- Flange round the open top of a steel battery box in a submersible's cabin. It carries the box's lid and seal.
- Box: 541 x 379 mm outside, 2.3 mm sheet, square corners. The flange is welded round it, flush with its top.
- Seal: foam, 6 mm thick, squeezed to 4 mm by M6 screws through a 9.5 mm plastic lid.
- The lid is cut to the flange's outline and must pass a round hatch of 432 mm, tilted on end and beside its two latch pins. Keep the flange under 425 mm wide.
- Loads: four batteries of 29 kg press up on the lid if the boat rolls over. On one box the pilot sits, 1,000 N.
- Batteries are lifted straight out from above.
- Battery fumes and salt air. Two boxes a year.

The seal needs a flat, evenly clamped face, and the batteries need the whole opening. So the flange stands entirely outside the box: a frame with a 541.3 x 379.3 mm opening and a width of about 16 mm. Outside it measures 573 x 411 mm, which lets the lid through the hatch. The corners are rounded to 20 mm.

Ten M6 screws run along the middle of the frame, four on each long side and one on each short side. They are 165 to 200 mm apart. Upside down, the batteries weigh 1,140 N, which is only 114 N a screw. So 4.76 mm plate holds enough thread, and no nuts are needed under the flange.

Mild steel welds to the box. The frame is laser-cut in one piece, so no joint runs across the seal. Holes tapped beforehand would move with the welding heat, so they are drilled and tapped once the frame is on.

The model, in build123d:

```python
"""Well rim."""

import math
from build123d import *

T5 = 4.76
FIT_UP = 0.15  # a side, round whatever is welded into a hole
WELL_L = 541
WELL_W = 379
WELL_RIM = 16
WELL_CORNER = 20
WELL_SCREW_XS = (85, 250)


def sin(a):
    return math.sin(math.radians(a))


def cos(a):
    return math.cos(math.radians(a))


def polar(r, angle, about=(0, 0)):
    return (about[0] + r * cos(angle), about[1] + r * sin(angle))


def circle_of(pcd, count, start=0.5):
    return [polar(pcd / 2, 360 * (k + start) / count) for k in range(count)]


def grid(dx, dy):
    return [(i * dx / 2, j * dy / 2) for i in (-1, 1) for j in (-1, 1)]


def holes(points, d):
    with Locations(*points):
        Circle(d / 2, mode=Mode.SUBTRACT)


LID_SIZE = (WELL_L + 2 * WELL_RIM, WELL_W + 2 * WELL_RIM)
WELL_HOLES = [p for x in WELL_SCREW_XS for p in grid(2 * x, WELL_W + WELL_RIM)] + circle_of(WELL_L + WELL_RIM, 2, 0)
inset = -FIT_UP
t = T5
d = 6

with BuildPart() as rim:
    with BuildSketch():
        RectangleRounded(*LID_SIZE, WELL_CORNER)
        Rectangle(WELL_L - 2 * inset, WELL_W - 2 * inset, mode=Mode.SUBTRACT)
        holes(WELL_HOLES, d)
    extrude(amount=t)

result = rim.part
```
